A floor track's carriage plate joins guides, drive and lift bracket. From the middle of its back edge, y forward, four guide blocks sit at x ±70, y 60 and 250, with M5 threads 6 mm deep at 32 × 36 mm. A gearbox plate, 92 × 116 × 10 mm with 7 mm corners, lies flush at y 72, shifts 1 mm each way across, and is clamped by M5 screws at 64 × 102 mm. A side screw backs it against 2.05 kN, and its 46.4 mm pinion hangs through. Bracket feet need M6 at x ±95.5, y 16, 60 and 116, and 6 mm dowels at x ±80, y 96. Stops below use M8 at x ±9, y 8 and 302, with 8 mm dowels 14 mm inboard, entering 8 mm, for 10 kN knocks. A felt gear that greases the rack hangs by M8 at x 0, y 253. Grease tubes of 4 mm pass down at x ±96, y 180 and x ±91, y 170, and a 2.5 mm sensor lead at x 28, y 135; its clip takes M4 below at x 17.5, y 215. Sensor flags take M3 below at x ±47 and ±56, y 155, and an earth lead from the cable chain takes M5 at x ±55, y 110. Dust covers, 210 mm wide overall, and grease fittings attach with small screws; 120 a year.

I mill the plate from 6061, 206 × 310 × 20 mm, on both faces. The width leaves 2 mm on each side for sheet covers within 210 mm.

The thickness follows from what is cut into it. The gearbox plate's pocket takes 10 mm and leaves 10 mm for the clamping threads. The guide screws' heads sink 9 mm, so an M5 × 16 enters the block by 5 of its 6 mm.

The pocket measures 94.4 × 116.2 mm. It allows the sideways shift, yet has only 0.1 mm at each end, where the drive's thrust lands. A 52 mm hole passes the pinion in any position. The backing screw runs in from the side at y 68, between the guide screws at y 42 and 78: 44 mm of clear hole, then nearly 12 mm of thread.

A 10 kN knock presses on the two stop dowels' holes with 10,000 / (2 × 8 × 8) = 78 N/mm². Small threads in faces and edges hold the covers and grease fittings.

The model, in build123d:

```python
"""Carriage plate."""

from build123d import *

PITCH = {3: 0.5, 4: 0.7, 5: 0.8, 6: 1, 8: 1.25}
TAP_DRILL = {3: 2.5, 4: 3.3, 5: 4.2, 6: 5, 8: 6.8}
CLEARANCE = {3: 3.4, 4: 4.5, 5: 5.5, 6: 6.6, 8: 9}  # ISO 273, medium
COUNTERBORE = {5: 9.5, 6: 11, 8: 15}
DRILL_PAST = 3  # pitches of drilled hole under a blind thread
DOWEL_D, STOP_DOWEL_D = 6, 8  # ISO 2338 m6
SLIP = 0.02
REAM_STOCK, REAM_PAST = 0.2, 2  # the drill is that much smaller than the reamer, and goes that much deeper
RAIL_X = 70
BLOCK_HOLES = [(x, y) for x in (-16, 16) for y in (-18, 18)]
DECK_Z, DECK_L, DECK_W, DECK_T, DECK_SINK = 155, 310, 206, 20, 9
TRAVEL_BLOCKS = [(x, y) for x in (-RAIL_X, RAIL_X) for y in (60, 250)]
PINION_Y = 72
PINION_WAY = 52
ADJUSTER_W = 92
ADJUSTER_L = 116
ADJUSTER_T = 10
ADJUSTER_R = 7
ADJUST = 1  # each way, sets the backlash
ADJUSTER_POCKET = (ADJUSTER_W + 2 * ADJUST + 0.4, ADJUSTER_L + 0.2)
ADJUSTER_SCREWS = [(x, y) for x in (-32, 32) for y in (-51, 51)]  # a long key passes the gearbox and its plug
PUSH_SCREW = (68, -ADJUSTER_T / 2)
PUSH_WAY = 44  # the clear hole from the deck's side to its thread
SKIRT_SCREW_Y = 127
SMALL_THREAD = 8  # depth of the blind M3 and M4 threads
FRAME_TOP_SCREWS = [(x, 143) for x in (-97, 0, 97)]
STOP_DOWEL_L, STOP_DOWEL_IN = 20, 12
STRIKER_TOE = 8
STRIKER_THREAD = 13.5
STRIKER_SCREWS, STRIKER_DOWELS = [(-9, 0), (9, 0)], [(-9, -14), (9, -14)]
STRIKER_Y = (STRIKER_TOE, DECK_L - STRIKER_TOE)
GUSSET_X = 80
FOOT_SCREWS = [(95.5, y) for y in (16, 60, 116)]
FOOT_DOWEL = (GUSSET_X, 96)  # one pin runs from each gusset through its foot bar into the deck
FLAG_SCREW_X = (47, 56)
GAP_CLIP, GAP_LEAD_HOLE, GAP_LEAD_WAY = (28, 215), (28, 135), 5
P_CLIP_NYLON_HX = 10.5  # from the cable's axis to the screw
DECK_EARTHS, EARTH_SPOT, EARTH_SINK = [(-55, 110), (55, 110)], 11, 0.5  # bare spot faces; each carriage uses the one toward its chain
FELT_Y = 253
LUBE_Y = 295
LUBE_SCREW_X = (-60, 60)
ORING_CORD, ORING_DEPTH = 1.5, 1.2  # squeezed 20%
FELT_ORING = 9
TUBE_WAY = 7
TUBE_LANES = [(96, 180), (91, 170)]  # where the tubes to the front and the back block go down through the deck
HIGH = (Align.CENTER, Align.CENTER, Align.MAX)
UP, DOWN, FRONT, BACK, RIGHT, LEFT = (0, 0, 0), (180, 0, 0), (-90, 0, 0), (90, 0, 0), (0, 90, 0), (0, -90, 0)


def on(way, level, points):
    """Places on the face that looks that way at that level; each point gives the other two coordinates."""
    axis = {RIGHT: 0, LEFT: 0, FRONT: 1, BACK: 1, UP: 2, DOWN: 2}[way]
    return [Location((*p[:axis], level, *p[axis:]), way) for p in points]


def shifted(points, du, dv):
    return [(u + du, v + dv) for u, v in points]


def both_sides(points):
    return [(side * u, v) for side in (-1, 1) for u, v in points]


def facing(points, low, high):
    """The points of a piece at y = low, and of its twin, turned half round, at y = high."""
    return shifted(points, 0, low) + [(-u, high - v) for u, v in points]


def block_holes(blocks):
    return [hole for u, v in blocks for hole in shifted(BLOCK_HOLES, u, v)]


def drilled(places, diameter, depth):
    with Locations(*places):
        Cylinder(diameter / 2, depth, align=HIGH, mode=Mode.SUBTRACT)


def tapped(places, size, depth):
    """Blind threads, with the drilled hole that runs on under them."""
    drilled(places, size, depth)
    drilled(places, TAP_DRILL[size], depth + DRILL_PAST * PITCH[size])


def counterbored(places, size, sink, depth):
    drilled(places, CLEARANCE[size], depth)
    drilled(places, COUNTERBORE[size], sink)


def reamed(places, diameter, depth):
    """Dowel holes, with the drilled hole that runs on under them; the two at y 22 open into the gearbox plate's pocket."""
    drilled(places, diameter, depth)
    drilled(places, round(diameter) - REAM_STOCK, depth + REAM_PAST)


def o_ring_seat(places, bore):
    drilled(places, bore + 2 * ORING_CORD, ORING_DEPTH)


STOP_DOWEL_HOLE = STOP_DOWEL_L - STOP_DOWEL_IN + 1
DECK_STRIKER_SCREWS, DECK_STRIKER_DOWELS = (facing(holes, *STRIKER_Y[::-1]) for holes in (STRIKER_SCREWS, STRIKER_DOWELS))
DECK_CLIP_SCREWS = shifted([GAP_CLIP], -P_CLIP_NYLON_HX, 0)
DECK_FLAG_SCREWS = both_sides([(x, DECK_L / 2) for x in FLAG_SCREW_X])  # one plate serves both carriages
DECK_FRAME_SCREWS = shifted(FRAME_TOP_SCREWS, 0, -DECK_Z)
SKIRT_SCREWS = [(y, -DECK_T / 2) for y in (-SKIRT_SCREW_Y, SKIRT_SCREW_Y)]
DECK_SKIRT_SCREWS = shifted(SKIRT_SCREWS, DECK_L / 2, 0)
DECK_LUBE_SCREWS = [(x, LUBE_Y) for x in LUBE_SCREW_X]
DECK_PUSH_WAYS = on(LEFT, -DECK_W / 2, [PUSH_SCREW]) + on(RIGHT, DECK_W / 2, [PUSH_SCREW])  # each carriage uses the one away from the rack
DECK_PUSH_THREADS = [way * Pos(0, 0, -PUSH_WAY) for way in DECK_PUSH_WAYS]
PUSH_THREAD = (DECK_W - ADJUSTER_POCKET[0]) / 2 - PUSH_WAY
TUBE_HOLES = both_sides(TUBE_LANES)

with BuildPart() as plate:
    Box(DECK_W, DECK_L, DECK_T, align=(Align.CENTER, Align.MIN, Align.MAX))
    with BuildSketch():
        with Locations((0, PINION_Y)):
            RectangleRounded(*ADJUSTER_POCKET, ADJUSTER_R)
    extrude(amount=-ADJUSTER_T, mode=Mode.SUBTRACT)
    drilled(on(UP, 0, [(0, PINION_Y)]), PINION_WAY, DECK_T)
    drilled(on(UP, 0, shifted(ADJUSTER_SCREWS, 0, PINION_Y)), 5, DECK_T)
    counterbored(on(UP, 0, block_holes(TRAVEL_BLOCKS)), 5, DECK_SINK, DECK_T)
    drilled(on(UP, 0, both_sides(FOOT_SCREWS)), 6, DECK_T)
    drilled(on(UP, 0, both_sides([FOOT_DOWEL])), DOWEL_D + SLIP, DECK_T)
    drilled(on(UP, 0, TUBE_HOLES), TUBE_WAY, DECK_T)
    drilled(on(UP, 0, [(0, FELT_Y)]), 8, DECK_T)  # the felt gear's spindle, fed from above
    o_ring_seat(on(UP, 0, [(0, FELT_Y)]), FELT_ORING)
    drilled(on(UP, 0, [GAP_LEAD_HOLE]), GAP_LEAD_WAY, DECK_T)
    drilled(on(UP, 0, DECK_EARTHS), 5, DECK_T)
    drilled(on(UP, 0, DECK_EARTHS), EARTH_SPOT, EARTH_SINK)
    tapped(on(UP, 0, DECK_LUBE_SCREWS), 4, SMALL_THREAD)
    tapped(on(DOWN, -DECK_T, DECK_STRIKER_SCREWS), 8, STRIKER_THREAD)
    reamed(on(DOWN, -DECK_T, DECK_STRIKER_DOWELS), STOP_DOWEL_D + SLIP, STOP_DOWEL_HOLE)
    tapped(on(DOWN, -DECK_T, DECK_CLIP_SCREWS), 4, SMALL_THREAD)
    tapped(on(DOWN, -DECK_T, DECK_FLAG_SCREWS), 3, SMALL_THREAD)
    tapped(on(BACK, 0, DECK_FRAME_SCREWS) + on(FRONT, DECK_L, DECK_FRAME_SCREWS), 4, SMALL_THREAD)
    tapped(on(LEFT, -DECK_W / 2, DECK_SKIRT_SCREWS) + on(RIGHT, DECK_W / 2, DECK_SKIRT_SCREWS), 4, SMALL_THREAD)
    drilled(DECK_PUSH_WAYS, CLEARANCE[5], PUSH_WAY)
    drilled(DECK_PUSH_THREADS, 5, PUSH_THREAD)

result = plate.part
```
